Under the floor of a vacuum-formed ABS serving tray, 470 x 320 with a wall 33 high, three of these lie crosswise and carry it on a flat metal frame; 600 a year are needed. From the middle of the tray's width, M5 screw heads, 8.5 across and 5 high, stand up from the frame at 168 to either side, and M4 screw tips stand 2 proud at 28 to either side. The tray has to drop over all of these and be located by the heads. Two of the three lie on solid bars. The front one bridges a gap of 320 between two rails, 35 behind the tray's front wall. The tray carries 10 kg and is washed daily, with these attached.

The part is glued to the tray for life, so I make it of the tray's own ABS: one glue suits both, and they swell and shrink alike.

A thickness of 6 clears the 5 mm screw heads, so the tray rests on the runners and not on the screws. Holes of 11 drop over the 8.5 heads by hand with 1.25 of play all round, which is close enough to locate a tray. Holes of 8 clear the M4 tips. All three runners get every hole, so nobody can glue one in the wrong place.

Each is 420 x 24, routed from sheet with its corners rounded to 6. It must not be laser-cut: ABS melts and chars under the beam, and gives off hydrogen cyanide. On the bars it is only squeezed. Over the front gap it would be soft by itself; there the tray's wall, 35 away, takes most of the bending.

The model, in OpenSCAD:

```openscad
// Tray runner.

$fn = 96;

SIDES = [1, -1];  // either side of the middle
ARM_X = 168;
RUNNER = [420, 24, 6];  // length, width, corner radius
RUNNER_T = 6;
RUNNER_HOLE = 11;
RUNNER_TIP_HOLE = 8;  // over the tips of the floor sensor's screws
FLOOR_SENSOR = [44, 38, 22];
EAR = 12;

module rounded_rectangle(length, width, radius) {
    offset(r = radius)
        square([length - 2 * radius, width - 2 * radius], center = true);
}

module runner() {
    linear_extrude(height = RUNNER_T)
        difference() {
            rounded_rectangle(RUNNER[0], RUNNER[1], RUNNER[2]);
            for (s = SIDES) {
                translate([s * ARM_X, 0])
                    circle(d = RUNNER_HOLE);
                // Where the floor sensor is screwed down, left and right of it
                translate([s * (FLOOR_SENSOR[0] + EAR) / 2, 0])
                    circle(d = RUNNER_TIP_HOLE);
            }
        }
}

runner();
```
